- Carries a drone's flight controller on rubber mounts, so that rotor vibration does not upset its gyros.
- Datum: the centre of the aircraft; x along, y across.
- Controller: 50 x 82 mm, the long side across, 90 g, with a flat base held by foam tape.
- Rubber mounts: four, 8 mm across, with M3 threads in their tops, at x = ±31, y = ±53.7.
- For service the part must lift out through a round opening, 156 mm across, on the same centre.
- Landing doubles the controller's weight.
- Indoors to the body: dry, some dust.
- Needed: 50 a year.

Strength hardly matters with 90 g aboard. The plate must stay flat and stiff, so that the rubber does the moving. A flat 2 mm sheet of 7075-T6, cut by laser, does that with no bends.

The mounts set the size: 76 x 122 mm leaves about 7 mm from each hole's centre to the edge. With 7 mm corners the plate reaches 69 mm from the centre and passes the 78 mm radius of the opening. The holes are 3.4 mm for M3 screws. A 30 x 58 mm window in the middle saves about 10 g and still leaves a band 10 to 12 mm wide under the controller's edge for the tape. Anodising protects the surface.

The model, in build123d:

```python
"""Autopilot plate."""

import math
from build123d import *

def sin(degrees):
    return math.sin(math.radians(degrees))


def cos(degrees):
    return math.cos(math.radians(degrees))


def polar(r, bearing):
    return r * cos(bearing), r * sin(bearing)


CLEAR = {3: 3.4, 4: 4.5, 5: 5.5, 6: 6.6, 8: 9}
PLATE_T = 2
PDB_POSTS = [polar(62, a) for a in (60, 120, 240, 300)]
CRADLE = (76, 122)
AUTOPILOT = (50, 82, 16)

with BuildPart() as plate:
    with BuildSketch():
        RectangleRounded(*CRADLE, 7)
        with Locations(*PDB_POSTS):
            Circle(CLEAR[3] / 2, mode=Mode.SUBTRACT)
        RectangleRounded(AUTOPILOT[0] - 20, AUTOPILOT[1] - 24, 6, mode=Mode.SUBTRACT)
    extrude(amount=PLATE_T)

result = plate.part
```
